- One of two equal plates that form a lifting link in a motion platform. They lie parallel, 48.2 mm apart, and share a push or pull of 3.1 kN, reversing with every ride.
- Datum: the upper joint's pin, at (0, 0). It has a 16 mm journal and is clamped against the plate by a screw and washer.
- The lower joint's centre is at (351.6, −16). Its eye fits between the plates and takes two M8 bolts at (296, −20) and (316, −20). Beyond x = 335 the eye needs free space to tilt.
- The room beside the link is kept for the edge of a fixed deck: from x = 130 to 280 nothing may stand above y = −10.
- 1200 a year, for indoor machines.

The force runs from (0, 0) to (351.6, −16), but the deck's room leaves no place for a plate along that line between x = 130 and 280. The plate therefore bows to −y, with its middle about 50 mm off the line at the deepest point.

That bow sets the section. Each plate carries 1.55 kN, so the moment is about 78 N m. S235, 6 mm thick and 40 mm wide, still has about 1160 mm³ beside the middle slot, which gives some 67 MPa, and the direct force adds 12. That leaves room for reversing load.

A flat part with this outline suits laser cutting, and no tool has to be paid for. Only the 16 mm pin hole is reamed, because the joint must not work loose there. The bends have a 100 mm radius on the centre line. Three slots, 19 mm wide, take out weight along the middle. Two 8.5 mm holes, at x = 97 and 246, take bolts with spacers, which make the two plates bend together. The end is cut off at x = 329, clear of the eye's tilt.

CAD program (FreeCAD, mm):

```python
"""Link plate. Bowed inward, to pass the deck when the top plate moves out."""

import math
import FreeCAD as App
import Part
from FreeCAD import Vector

PIN_HOLE = 8.5  # for M8 in the moving parts, 0.1 over ISO 273 fine
LEAD = 0.5  # lead-in chamfers
LINK_T = 6
LINK_W = 40
LINK_END = 329
LINK_BEND = 100
LINK_SPINE = [(0, 0), (47, 5), (187, -68), (320, -22)]
LINK_SLOTS = [(141, 32), (213, 32), (272, 24)]
LINK_SLOT_W = 19
LINK_SPACERS = (97, 246)
EYE_BOLTS = [(296, -20), (316, -20)]
TRUNNION_D = 16


def holes(d, places):
    return [Part.makeCylinder(d / 2, LINK_T, Vector(x, y, 0)) for x, y in places]


def lead_in(d, z, way, place=(0, 0), size=LEAD):
    """Chamfers the mouth of a bore; way is 1 where the metal lies above z."""
    base = Vector(*place, min(z, z + way * size))
    return Part.makeCone(d / 2 + size * (way > 0), d / 2 + size * (way < 0), size, base)


def on_spine(x):
    """The place and heading on the link's middle line, x along the link."""
    (x0, y0), (x1, y1) = next((a, b) for a, b in zip(LINK_SPINE, LINK_SPINE[1:]) if x <= b[0])
    heading = math.degrees(math.atan2(y1 - y0, x1 - x0))
    return App.Placement(Vector(x, y0 + (y1 - y0) * (x - x0) / (x1 - x0), 0), App.Rotation(Vector(0, 0, 1), heading))


def side(d):
    """The corners of the link's edge that runs d to the left of its middle line."""
    spine = [Vector(x, y, 0) for x, y in LINK_SPINE]
    steps = [on_spine(p.x).Rotation.multVec(Vector(0, d, 0)) for p in spine[1:]]
    points = [spine[0] + steps[0]]
    for p, m, n in zip(spine[1:], steps, steps[1:]):
        points.append(p + (m + n) * (d**2 / (d**2 + m.dot(n))))
    along = on_spine(spine[-1].x).Rotation.multVec(Vector(1, 0, 0))
    last = spine[-1] + steps[-1]
    points.append(last + along * ((LINK_END - last.x) / along.x))
    return points


def rounded(points, radii):
    """The edges of an open polyline, with a radius for each inner corner."""
    edges = []
    start = points[0]
    for a, b, c, r in zip(points, points[1:], points[2:], radii):
        u = (a - b).normalize()
        v = (c - b).normalize()
        half = u.getAngle(v) / 2
        reach = r / math.tan(half)
        middle = b + (u + v).normalize() * (r / math.sin(half) - r)
        edges.append(Part.LineSegment(start, b + u * reach).toShape())
        edges.append(Part.Arc(b + u * reach, middle, b + v * reach).toShape())
        start = b + v * reach
    edges.append(Part.LineSegment(start, points[-1]).toShape())
    return edges


def slot(x, length):
    box = Part.makeBox(length, LINK_SLOT_W, LINK_T, Vector(-length / 2, -LINK_SLOT_W / 2, 0))
    upright = [e for e in box.Edges if e.BoundBox.ZLength > LINK_T / 2]
    return box.makeFillet(6, upright).transformed(on_spine(x).toMatrix())


LINK_BOLTS = [*(tuple(on_spine(x).Base)[:2] for x in LINK_SPACERS), *EYE_BOLTS]

half_w = LINK_W / 2
left = side(half_w)
right = side(-half_w)
radii_left = [LINK_BEND + half_w, LINK_BEND - half_w, 8]
radii_right = [LINK_BEND - half_w, LINK_BEND + half_w, 8]
plan = rounded(left + right[::-1], radii_left + radii_right[::-1])
plan.append(Part.Arc(right[0], on_spine(0).multVec(Vector(-half_w, 0, 0)), left[0]).toShape())

plate = Part.Face(Part.Wire(plan)).extrude(Vector(0, 0, LINK_T))
for x, length in LINK_SLOTS:
    plate = plate.cut(slot(x, length))
for hole in holes(TRUNNION_D, [(0, 0)]) + holes(PIN_HOLE, LINK_BOLTS):
    plate = plate.cut(hole)
plate = plate.cut(lead_in(TRUNNION_D, LINK_T, -1))
plate = plate.cut(lead_in(TRUNNION_D, 0, 1))

result = plate
Part.show(result)
```
